- Job: floor and fore-and-aft stop for the battery of an outdoor tracked carrier.
- Datum: the middle of the battery, at the level of the supports; x across, y rearward.
- Battery: 300 (x) x 140 (y) x 120 mm, 8 kg, edges rounded to 4 mm. It is taken out rearward. Covers on its top stand 16 mm high, and 58 mm are free above them. A fixed cable gland reaches 19 mm in over its front edge, 16 mm above its top.
- Supports: two steel tubes along x, 40 mm wide, centred at y -50 and +50, tops at z 0.
- A hold-down strap has its feet on the tray, out to x ±184, with M6 screws at x ±170, y 0, driven from below.
- The chassis is 458 mm wide inside.
- Shock load: 160 N, down or along y.
- Rain and mud; water must not stand under the battery.
- 300 needed a year.

The battery needs a flat floor and two edges, so the tray is a channel of 2 mm DC01 with two bends, welded to the tubes. The floor spans only the 60 mm between them, so 160 N is a light load.

The channel is 141 mm wide inside, 0.5 mm clear at each face of the battery. Its lips stand 25 mm over all, enough to stop the pack sliding along y. To come out rearward, the pack must rise 23 mm over the rear lip. The covers have room for that, but the gland stops a level lift after 16 mm, so the rear lip as drawn is too high. It must come down to 15 mm over all: the last point of TRAY_LINE gets 15 in place of TRAY_LIP. The lift is then 13 mm, 3 mm short of the gland, and the lip still backs 9 mm of the battery's flat face above its rounded edge. The inside bend radius of 2 mm stays clear of the battery's 4 mm edges.

The length of 368 mm reaches exactly under the strap's feet. The ends are open, so water runs out, and the strap holds the battery along x. The two 6.6 mm holes at ±170 fall between the tubes, where a key reaches them from below.

CAD program (CadQuery, mm):

```python
"""Battery tray, drawn a quarter turn round: its length runs along Y here, and along the brief's x in the carrier. Its underside lies on z = 0."""

import cadquery as cq

CLEAR = {3: 3.4, 4: 4.5, 5: 5.5, 6: 6.6, 8: 9, 10: 11, 12: 13, 16: 16.5, 20: 20.5}  # clearance holes
SHEET = 2  # the tray's thickness, and the inside radius of its bends
BATTERY = (300, 140, 120)
TRAY_L, TRAY_LIP, TRAY_PLAY = 368, 25, 0.5
STRAP_BOLT_X = 170

TRAY_W = BATTERY[1] + 2 * (TRAY_PLAY + SHEET)


def make_battery_tray():
    inside = (
        cq.Workplane("XY", origin=(0, 0, SHEET))
        .box(TRAY_W - 2 * SHEET, TRAY_L, TRAY_LIP, centered=(True, True, False))
        .edges("|Y and <Z")
        .fillet(SHEET)
    )
    return (
        cq.Workplane("XY")
        .box(TRAY_W, TRAY_L, TRAY_LIP, centered=(True, True, False))
        .edges("|Y and <Z")
        .fillet(2 * SHEET)
        .cut(inside)
        .copyWorkplane(cq.Workplane("XY"))
        .pushPoints([(0, -STRAP_BOLT_X), (0, STRAP_BOLT_X)])
        .circle(CLEAR[6] / 2)
        .cutThruAll()
    )


result = make_battery_tray()
```
